Four screws hold a cart's deck down on its posts. At each one the deck frame is a thin-walled tube that the screw would crush, so we need a piece that carries the clamping force through it.

From the tube's underside as zero: the tube is 20 mm high with a 17.5 mm hole, and a 1.2 mm lid with a 17.7 mm hole lies on top. Below stands a 20 mm round post, whose upper face is at -2. An M8 cap screw drops in from above. Its head is 13 mm across and 8 mm high, and it must not stand above the lid, because containers slide there.

Frame and chassis are both welded, so the post may be up to 1 mm off in any direction. Spilled water must not enter the frame. The frame is mild steel. Yearly need: 1200.

The clamping force should run from screw head to post without touching the tube's walls, so this is a solid S235 bush, turned from bar and welded in. Its 17.4 mm body passes tube and lid and ends flush at 21.2 mm. Welded round the top, it closes the lid's hole against water.

A collar 20 mm across and 2 mm high stands on the post and matches its diameter. It also locates the bush against the tube's underside for welding.

The 15 mm counterbore is 8.5 mm deep, so the 8 mm head lies 0.5 mm below the lid. The through hole is 10 mm. Head and shank each have 1 mm of float all round, as the welded parts require. The bush goes in solid. All four are drilled and counterbored after welding in one set-up, so distortion of the frame does not move the holes.

The model, in CadQuery:

```python
"""Deck bush. Passes a rail and ends flush with the lid; its collar stands on a post. It is welded in solid, and drilled and counterbored after."""

import cadquery as cq

SKIN = 1.2
BAR = 20
DECK_BUSH_D, DECK_BUSH_COLLAR, DECK_BUSH_COLLAR_H = 17.5, 20, 2
HEAD_WAY, HEAD_DEEP = 15, 8.5  # DIN 974-1 counterbore: the post screws' heads lie under the deck's top
SHANK_WAY = 10  # ISO 273 coarse: head and shank float 1 each way


def turned(points):
    """A solid of revolution about z through (radius, height) points."""
    return cq.Workplane("XZ").polyline(points).close().revolve(360, (0, 0), (0, 1))


r, collar, top = DECK_BUSH_D / 2 - 0.05, DECK_BUSH_COLLAR / 2, BAR + SKIN
bush = (
    turned([(0, -DECK_BUSH_COLLAR_H), (collar, -DECK_BUSH_COLLAR_H), (collar, 0), (r, 0), (r, top - 0.3), (r - 0.3, top), (0, top)])
    .faces(">Z")
    .workplane(origin=(0, 0, top))
    .cboreHole(SHANK_WAY, HEAD_WAY, HEAD_DEEP)
)

result = bush
```
